The rear half of a faucet's pull-out wand is held in the hand and houses a filter 25 mm across and 119 mm long, with an 11.7 mm spigot 6.5 mm long at its front. Stations count forwards from the face that lands on the spout's socket. Behind it, the socket offers a 24.2 mm bore, a 3.3 mm keyway on top, 8.5 mm deep, and a click finger at -21 mm. A hose nut, M15 x 1, follows at the rear. The filter starts at 6 mm. At 120 mm the 38 mm wide head begins; its 32.9 mm barrel reaches back to 105 mm, with bayonet slots from 109.4 to 113.7 mm, entered through gaps of 84° and 74° and closed by an 85° turn. In the slot with the wider gap, a 3 mm round rib, 14.1 mm off the axis and 25° short of the slot's end, clicks into the lug. A 30 mm nose, 26.4 mm or more inside, reaches round the filter back to 98 mm and takes a 30 x 1.5 mm O-ring. A collar in the head stops the filter at 125 mm. The head may go on one way only, and a reversed filter must keep the wand from closing. Water: 0.75 MPa, 65 °C. A docked wand loads its rear with up to 10.3 N·m. 60,000 a year; keep it light.

Low weight and a chrome surface lead to plated ABS, moulded on one long core. The hose thread, click groove, O-ring groove and the room behind the bayonet lugs are cut afterwards.

The outside grows from 34 to 38 mm. The bore leaves 1.8 mm or more round the filter as far as the head's nose, and the nose leaves 0.7 mm or more, so water reaches its whole surface. Walls are 2.2 mm or more along the handle, except at the mouth's bevelled edge, and the pressure gives about 5 MPa at the O-ring groove.

The lugs span 80° and 70°, so only one position fits. Pressure parts the joint with at most 0.75 × 819 mm² = 610 N. The lugs are 4 mm thick, which makes 610 / 173 mm² = 3.5 MPa in shear.

The spigot is 24 mm across, with a 1 mm fillet at its root, where bending gives about 10 MPa. Four ribs hold the filter off the inlet. They reach in to a radius of 4.5 mm, so a reversed filter stands on its spigot, 6 mm too far forward.

The model, in CadQuery:

```python
"""Grip: z runs forwards from the face that lands on the spout's socket, and x points up.

DOCK, JOINT and FILTER count from a point 80 mm behind that face.
"""

import math
import cadquery as cq

DOCK = 80
JOINT = 200
DOCK_R = 17
JOINT_R = 19
SPIGOT_R, SPIGOT_L, CLICK_AT, CLICK_R, CLICK_D = 12, 25, -21, 10.9, 5  # the click groove: station, root radius, tool
DOCK_KEY = (3, 8)
NIPPLE_D, NIPPLE_PITCH, NIPPLE_END, NIPPLE_THREAD, NIPPLE_BORE = 15, 1, -35, 7.5, 7.5  # M15 x 1 hose thread
MOUTH_R, MOUTH_DEPTH, GRIP_RING, GRIP_GROOVE, GRIP_GROOVE_W = 16.55, 15, -18.5, 16.15, 2
BAYONET = [(90, 80), (270, 70)]
BAYONET_R = 15.3
BAYONET_Z = (-10.5, -6.5)
BAYONET_CLICK = 65
FILTER = 86


def tan(angle):
    return math.tan(math.radians(angle))


def polar(radius, angle):
    return radius * math.cos(math.radians(angle)), radius * math.sin(math.radians(angle))


def turned(*corners, start=0, arc=360):
    """A profile of (radius, height) corners, revolved about z."""
    profile = cq.Workplane("XZ").polyline(corners).close()
    return profile.revolve(arc, (0, 0, 0), (0, 1, 0)).rotate((0, 0, 0), (0, 0, 1), start)


def post(d, z0, z1, at=(0, 0)):
    """A pin or a hole, d across, between two heights."""
    return cq.Workplane("XY", origin=(*at, z0)).circle(d / 2).extrude(z1 - z0)


def rims(part, *places):
    """The circular edges at these (radius, height)."""
    return part.edges("%CIRCLE").filter(
        lambda e: any(abs(e.radius() - r) + abs(e.Center().z - z) < 0.02 for r, z in places)
    )


def click_ring(d):
    """The ring that cuts the spigot's groove for the click finger."""
    return (
        cq.Workplane("XZ")
        .moveTo(CLICK_R + CLICK_D / 2, CLICK_AT)
        .circle(d / 2)
        .revolve(360, (0, 0, 0), (0, 1, 0))
    )


def bayonet_click(d, z0, z1):
    """The flute in a lug, into which the rib in the head's slot drops."""
    return post(d, z0, z1, at=polar(BAYONET_R - 1.2, BAYONET_CLICK))


# Holds the filter
end, floor, seat = JOINT - DOCK, 3.2, FILTER - DOCK - 0.5
step, (half, key) = end - MOUTH_DEPTH, (DOCK_KEY[0] / 2, DOCK_KEY[1])
grip = turned(
    (NIPPLE_BORE / 2, NIPPLE_END),
    (NIPPLE_D / 2, NIPPLE_END),
    (NIPPLE_D / 2 + 0.1, -SPIGOT_L),
    (CLICK_R - 0.1, -SPIGOT_L),
    (SPIGOT_R - 0.22, 1.5 - SPIGOT_L),
    (SPIGOT_R, 0),
    (DOCK_R, 0),
    (JOINT_R, end),
    (MOUTH_R + 0.7, end),
    (MOUTH_R + 0.12, end - 1.5),
    (MOUTH_R, step),
    (BAYONET_R - 0.08, step),
    (14.3, floor),
    (8.2, floor),
    (7.95, 3 - SPIGOT_L),
    (NIPPLE_BORE / 2 + 0.14, 3 - SPIGOT_L),
)
grip = rims(grip, (DOCK_R, 0), (JOINT_R, end)).fillet(0.4)
grip = rims(grip, (SPIGOT_R, 0), (NIPPLE_D / 2 + 0.1, -SPIGOT_L), (14.3, floor), (7.95, 3 - SPIGOT_L)).fillet(1)

# pointed key
grip = grip.union(
    cq.Workplane("YZ", origin=(11, 0, 0))
    .polyline([(half, 0), (half - 0.06, 1.5 - key), (0.3, -key), (-0.3, -key), (0.06 - half, 1.5 - key), (-half, 0)])
    .close()
    .extrude(2.5)
)

# ribs across the floor, which hold the filter off the inlet
grip = grip.union(
    cq.Workplane("XY", origin=(0, 0, 2))
    .polarArray((7 + 15.5) / 2, 0, 360, 4)
    .rect(15.5 - 7, 1.4)
    .extrude(seat - 2)
)

# ribs down the spigot, drafted to widen toward its bottom; a reversed filter stands on their front ends and keeps the grip from closing
depth = seat + SPIGOT_L - 2
flare = 2 * depth * tan(0.5)
rib = (
    cq.Workplane("XY", origin=(6.7, 0, seat - depth))
    .rect(4.4 + flare, 1.4 + flare)
    .workplane(offset=depth)
    .rect(4.4, 1.4)
    .loft()
)
for angle in (0, 90, 180, 270):
    grip = grip.union(rib.rotate((0, 0, 0), (0, 0, 1), angle))

for stop, arc in BAYONET:  # two unequal lugs, so that the head goes on one way only
    grip = grip.union(
        turned(
            (BAYONET_R, end + BAYONET_Z[1]),
            (17.5, end + BAYONET_Z[1]),
            (17.5, step),
            (BAYONET_R - 0.08, step),
            start=stop - arc,
            arc=arc,
        )
    )
grip = grip.cut(bayonet_click(3.1, step, end))

# the room behind the lugs, both grooves and the hose thread are cut instead of moulded
grip = grip.cut(post(2 * MOUTH_R, step, end + BAYONET_Z[0]))
grip = grip.cut(post(2 * GRIP_GROOVE, end + GRIP_RING - GRIP_GROOVE_W / 2, end + GRIP_RING + GRIP_GROOVE_W / 2))
grip = grip.cut(click_ring(CLICK_D))
grip = grip.cut(
    cq.Workplane("XY", origin=(0, 0, NIPPLE_END))
    .circle(SPIGOT_R)
    .circle(NIPPLE_D / 2)
    .extrude(NIPPLE_THREAD + NIPPLE_PITCH)
)

result = grip
```
